This plate closes a screw cylinder and carries its belt drive. Coordinates in mm: screw axis (0, 0), y up; depth from the cylinder's end.

- Cylinder: M6 threads at (±30.5, ±21).
- Bearing block: 55.96 spigot, 2 proud; four M5 threads on a 46 circle, at 45°. It pulls towards the cylinder with 2 kN, at most 5 kN.
- Pulley: 22 hub; 51 flange from depth 13.
- Gearhead bracket at (0, 145), sliding 3 vertically: 56 sleeve; flange 84 x 68 x 4, corners R8, rear face at depth 12; M5 screws at (±35, 145 ±14).
- Tightening cam at (0, 101): M5 screw, sweep 23, seat at depth 8.
- Belt housing: 104 x 254, corners R5, middle (0, 72). M5 screws at x ±46, y -49, 72, 193; M4 at (-46, 41), (46, 103); 4 mm dowels at (0, -49), (0, 193).
- 40 a year.

The bracket's rear face sets the plate at 12 mm. It takes the housing's outline, so both edges line up. I mill it from 6061, the belt side with all holes first, then the face towards the cylinder.

A 56 mm recess, 2 mm deep, centres on the block's spigot. The pulley's flange turns only 1 mm behind the plate and passes over the block's screws, so their heads are sunk flush, 5 mm deep. That leaves 5 mm under each head. At 5 kN each carries 1.25 kN, with the cylinder's end bearing close outside them.

A 30 mm hole clears the pulley's hub by 4 mm all round.

The bracket slides in a pocket 4 mm deep and 3 mm longer than its flange, plus 0.4 mm play. A slot of the same run goes right through for its sleeve. A 25 mm pocket beside it gives the cam 1 mm of room. The dowel holes are 3.98 mm, for a press fit.

CAD program (CadQuery, mm):

```python
"""Drive plate."""

import math
import cadquery as cq

CORE = {2.5: 2.05, 4: 3.3, 5: 4.2, 6: 5, 8: 6.8, 12: 10.2, 14: 12, 16: 14}  # tap drills
CLEAR = {4: 4.5, 5: 5.5, 6: 6.6, 8: 9, 12: 13.5}
COUNTERBORE = {4: 8, 5: 10, 6: 11, 12: 20}
POINT = 140  # drill point
LEAD_IN = 0.5
DOWEL_FIT = 0.02  # a dowel's hole is reamed so much under size to press it, or over size to let it slip
ARM_ANGLES = (135, 45, -45, -135)
BARREL_BORE = 56
PORT_X = 30.5
PORT_Y = 21
BLOCK_PILOT = 2  # into the drive plate
BLOCK_PCD = 46
HOUSING_W, HOUSING_H, HOUSING_R, HOUSING_Y = 104, 254, 5, 72  # HOUSING_Y: its middle
DRIVE_PLATE_T = 12
BOSS_INSET = 6
BOSS_X, BOSS_Y = HOUSING_W / 2 - BOSS_INSET, HOUSING_H / 2 - BOSS_INSET
COVER_SCREWS = [(x, HOUSING_Y + y) for x in (-BOSS_X, BOSS_X) for y in (-BOSS_Y, 0, BOSS_Y)]
HOUSING_DOWELS, HOUSING_DOWEL, HOUSING_DOWEL_DEPTH = [(0, HOUSING_Y - BOSS_Y), (0, HOUSING_Y + BOSS_Y)], 4, 7
HOUSING_SCREWS = [(side * BOSS_X, HOUSING_Y + side * 31) for side in (-1, 1)]  # they keep the housing on while its cover is off
HOUSING_THREAD = 8.5
HOUSING_DRILL = 10
CENTRES, TENSION = 145, 3  # screw to motor axis, and the play of the tension slots
SHAFT_HOLE, BLOCK_SINK, PORT_SINK = 30, 5, 6
BRACKET_D = 56
BRACKET_W = 84
BRACKET_H = 68
BRACKET_R = 8
BRACKET_T = 4
BRACKET_PLAY = 0.4
BRACKET_SCREWS = [(x, y) for x in (-35, 35) for y in (-14, 14)]  # beside the belt, where a key reaches them
ECCENTRIC_D = 20
ECCENTRIC_POCKET = 25
ECCENTRIC_AT = (0, CENTRES - (BRACKET_H + ECCENTRIC_D) / 2)


def polar(radius, angle):
    return radius * math.cos(math.radians(angle)), radius * math.sin(math.radians(angle))


QUADRANTS = [(-1, 1), (1, 1), (1, -1), (-1, -1)]  # signs of x and y, in the order of ARM_ANGLES
PORTS = [(a * PORT_X, b * PORT_Y) for a, b in QUADRANTS]
BLOCK_HOLES = [polar(BLOCK_PCD / 2, a) for a in ARM_ANGLES]


def revolved(outline):
    """A solid of revolution about Z from (diameter, z) corners."""
    return cq.Workplane("XZ").polyline([(d / 2, z) for d, z in outline]).close().revolve(360, (0, 0, 0), (0, 1, 0))


def drilled(d, depth):
    """A blind hole that ends in the drill's point, from z = 0 down."""
    return revolved([(0, 0), (d, 0), (d, -depth), (0, -depth - d / 2 / math.tan(math.radians(POINT / 2)))])


def tapped(size, thread, depth):
    """A blind tapped hole, from z = 0 down."""
    core = CORE[size]
    return revolved([(0, 0), (size, 0), (size, -thread), (core, -thread), (core, -depth), (0, -depth - core / 2 / math.tan(math.radians(POINT / 2)))])


plate = (
    cq.Workplane("XY", origin=(0, 0, DRIVE_PLATE_T))
    .moveTo(0, HOUSING_Y)
    .rect(HOUSING_W, HOUSING_H)
    .extrude(-DRIVE_PLATE_T)
    .edges("|Z")
    .fillet(HOUSING_R)
    .pushPoints([(0, 0)])
    .hole(SHAFT_HOLE)
    .cut(revolved([(0, 0), (BARREL_BORE + 2 * LEAD_IN, 0), (BARREL_BORE, LEAD_IN), (BARREL_BORE, BLOCK_PILOT), (0, BLOCK_PILOT)]))
    .pushPoints(BLOCK_HOLES)
    .cboreHole(CLEAR[5], COUNTERBORE[5], BLOCK_SINK)
    .pushPoints(PORTS)
    .cboreHole(CLEAR[6], COUNTERBORE[6], PORT_SINK)
    .pushPoints([*COVER_SCREWS, ECCENTRIC_AT, *[(x, CENTRES + y) for x, y in BRACKET_SCREWS]])
    .hole(5)
)
for x, y in HOUSING_DOWELS:
    plate = plate.cut(drilled(HOUSING_DOWEL - DOWEL_FIT, HOUSING_DOWEL_DEPTH).translate((x, y, DRIVE_PLATE_T)))
for x, y in HOUSING_SCREWS:
    plate = plate.cut(tapped(4, HOUSING_THREAD, HOUSING_DRILL).translate((x, y, DRIVE_PLATE_T)))

# the gearhead's bracket slides in this pocket and slot to tighten the belt
pocket = (
    cq.Workplane("XY", origin=(0, CENTRES, DRIVE_PLATE_T))
    .rect(BRACKET_W + BRACKET_PLAY, BRACKET_H + BRACKET_PLAY + TENSION)
    .extrude(-BRACKET_T)
    .edges("|Z")
    .fillet(BRACKET_R)
)
plate = (
    plate.cut(pocket)
    .pushPoints([ECCENTRIC_AT])
    .circle(ECCENTRIC_POCKET / 2)
    .cutBlind(-BRACKET_T)
    .pushPoints([(0, CENTRES)])
    .slot2D(TENSION + BRACKET_D + BRACKET_PLAY, BRACKET_D + BRACKET_PLAY, 90)
    .cutBlind(-DRIVE_PLATE_T)
)

result = plate
```
